- Closes the underside of a walking robot's torso, so that fingers stay out of the drive, and holds the lower edge of its sheet shell.
- Datum: torso centre, x forward, y left, heights from the shell's lower edge.
- Shell inside: 270.4 wide, sides straight from x -88 to 88, back wall at -122, bowed front at 121 to 131, corners bevelled 28. One M4 screw a side at x -82, height 6.
- Steel frame running through: four 15 mm square uprights at x ±85, y ±74.5; two 3 mm plates, x -85 to 85, inner faces at y ±82.
- A battery 65 wide, on y 0, slides in from behind to x 58.5 at this level. Its strap, 20 wide, comes in with it and stands round its ends, from x -95 to 61.
- Behind the battery, a tongue on the shell's back wall shuts the opening: 72 wide, on y 0, it reaches in to x -97, with its top 0.8 below the shell's lower edge.
- Two levers, 6 thick, at y ±93 to ±99, sweep x -94 to -35. They also enter from behind and need 25 mm beyond their swing.
- Indoors; carries only the shell's edge. Three a year.

The floor carries almost nothing, so 1 mm mild steel is enough, and it can be welded to the frame. Laser cutting suits an outline with this many openings and needs no tool.

Holes of 15.2 mm for the uprights and slots 3.2 mm wide for the plates leave 0.2 mm play, so the sheet also spaces the frame for welding. The battery notch is 68 mm wide and ends at x 63. The lever slots are 10 mm wide, which leaves 2 mm beside each lever, and end at x -9, 26 mm ahead of the swing. Notch and slots are open to the rear because battery and levers enter there.

Both sides fold up into flanges 12 mm high and 176 mm long, the length of the shell's straight sides. The flanges back the shell. One millimetre holds no useful M4 thread, so each flange has a 5.4 mm hole for a clinch nut. The cut edges have a 0.2 mm chamfer for the hands that reach in.

The model, in CadQuery:

```python
"""Floor. It closes the torso at the shell's lower edge, backs that edge, and takes the seam screws in its flanges. The robot is lifted by the two rails under it."""

import math
import cadquery as cq

RIGHT, LEFT = SIDES = (-1, 1)
EDGE_BREAK = 0.2  # on the cut edges of sheet pieces that are too large to tumble
WELD_FIT = 0.2  # play of the frame's tubes and plates in the cut openings that they are welded into
CLINCH_HOLE = 5.4  # for M4 self-clinching nuts
PLATE = 3
TUBE = 15
FRAME_X = 85
FRAME_Y = 74.5
CHEEK_Y = FRAME_Y + TUBE / 2  # inner face of the cheek plates
FLOOR_T, FLOOR_GAP, FLOOR_FLANGE = 1, 0.5, (176, 12)  # the floor shuts cranks, rods and chain in; its gap to the shell, its flanges' length and height
LEVER_SLOT, LEVER_SLOT_END = 10, -9  # too narrow for a finger, and 25 longer than the hip lever's swing at each end
BATTERY_NOTCH = (63, 68)
LEVER_Y = 99  # outer face of cranks and hip levers
LEVER_T = 6
SHELL_T, SHELL_R = 0.8, 15  # sheet, and outer radius of the rolled corners
SHELL_Z0 = 590
SHELL_Y, SHELL_X = 136, 122  # half width; back wall and the front wall's ends
BEVEL = 28
CHEST_R, CHEST_ARC = 600, 9  # the front wall is rolled to this radius, so many degrees to each side
SEAM_X, LAP = -76, 12  # the back shell laps over the front one
SEAM_SCREW = (SEAM_X - LAP / 2, SHELL_Z0 + FLOOR_FLANGE[1] / 2)  # through both shells into the floor's flange


def shell_corners():
    """The left half of the shell's outline, from the middle of the chest to the back wall."""
    lean = math.radians(CHEST_ARC)
    chest_y = SHELL_Y - BEVEL
    chest_end = (SHELL_X + (chest_y - CHEST_R * math.sin(lean)) * math.tan(lean), CHEST_R * math.sin(lean))
    return [(chest_end[0] + CHEST_R * (1 - math.cos(lean)), 0), chest_end, (SHELL_X, chest_y), (SHELL_X - BEVEL, SHELL_Y), (BEVEL - SHELL_X, SHELL_Y), (-SHELL_X, chest_y)]


def shell_blank(inset, thick):
    """The torso seen from above, as a sheet that lies so far inside the shell's outline."""
    crown, chest_end, *corners = shell_corners()
    flipped = [(x, -y) for x, y in reversed([chest_end, *corners])]
    return (
        cq.Workplane("XY")
        .polyline([chest_end, *corners, *flipped])
        .threePointArc(crown, chest_end)
        .close()
        .offset2D(-inset)
        .extrude(thick)
        .edges("|Z")
        .filter(lambda e: abs(e.Center().y) > chest_end[1] + 0.1)
        .fillet(SHELL_R - inset)
    )


FLOOR_W = 2 * (SHELL_Y - SHELL_T)


def floor_plate():
    """The floor between its bends. Uprights and cheeks pass through it, and it spaces them for welding; the battery and the hip levers come in from behind."""
    between_bends = cq.Workplane("XY").rect(3 * SHELL_X, FLOOR_W - 4 * FLOOR_T).extrude(FLOOR_T)
    uprights = (
        cq.Workplane("XY")
        .rarray(2 * FRAME_X, 2 * FRAME_Y, 2, 2)
        .rect(TUBE + WELD_FIT, TUBE + WELD_FIT)
        .extrude(FLOOR_T)
    )
    cheeks = (
        cq.Workplane("XY")
        .pushPoints([(0, side * (CHEEK_Y + PLATE / 2)) for side in SIDES])
        .rect(2 * FRAME_X + WELD_FIT, PLATE + WELD_FIT)
        .extrude(FLOOR_T)
    )
    levers = (
        cq.Workplane("XY")
        .pushPoints([(LEVER_SLOT_END - SHELL_X, side * (LEVER_Y - LEVER_T / 2)) for side in SIDES])
        .rect(2 * SHELL_X, LEVER_SLOT)
        .extrude(FLOOR_T)
        .edges("|Z")
        .fillet(PLATE)
    )
    battery = (
        cq.Workplane("XY")
        .center(BATTERY_NOTCH[0] - SHELL_X, 0)
        .rect(2 * SHELL_X, BATTERY_NOTCH[1])
        .extrude(FLOOR_T)
        .edges("|Z")
        .fillet(PLATE)
    )
    return (
        shell_blank(SHELL_T + FLOOR_GAP, FLOOR_T)
        .intersect(between_bends)
        .cut(uprights)
        .cut(cheeks)
        .cut(levers)
        .cut(battery)
        .faces("|Z")
        .edges()
        .chamfer(EDGE_BREAK)
    )


long, high = FLOOR_FLANGE

# folded to an inside radius of one thickness; the chamfers run on along the tangent edges of the ends
flange = (
    cq.Workplane("YZ")
    .workplane(offset=-long / 2)
    .moveTo(FLOOR_W / 2 - 3 * FLOOR_T, 0)
    .hLine(FLOOR_T)
    .tangentArcPoint((2 * FLOOR_T, 2 * FLOOR_T))
    .vLineTo(high)
    .hLine(-FLOOR_T)
    .vLineTo(2 * FLOOR_T)
    .tangentArcPoint((-FLOOR_T, -FLOOR_T))
    .hLine(-FLOOR_T)
    .close()
    .extrude(long)
    .edges("%CIRCLE or (|X and >Z)")
    .chamfer(EDGE_BREAK)
)

seam_holes = (
    cq.Workplane("XZ")
    .center(SEAM_SCREW[0], SEAM_SCREW[1] - SHELL_Z0)
    .circle(CLINCH_HOLE / 2)
    .extrude(FLOOR_W, both=True)
)

result = floor_plate().union(flange).union(flange.mirror("XZ")).cut(seam_holes)
```
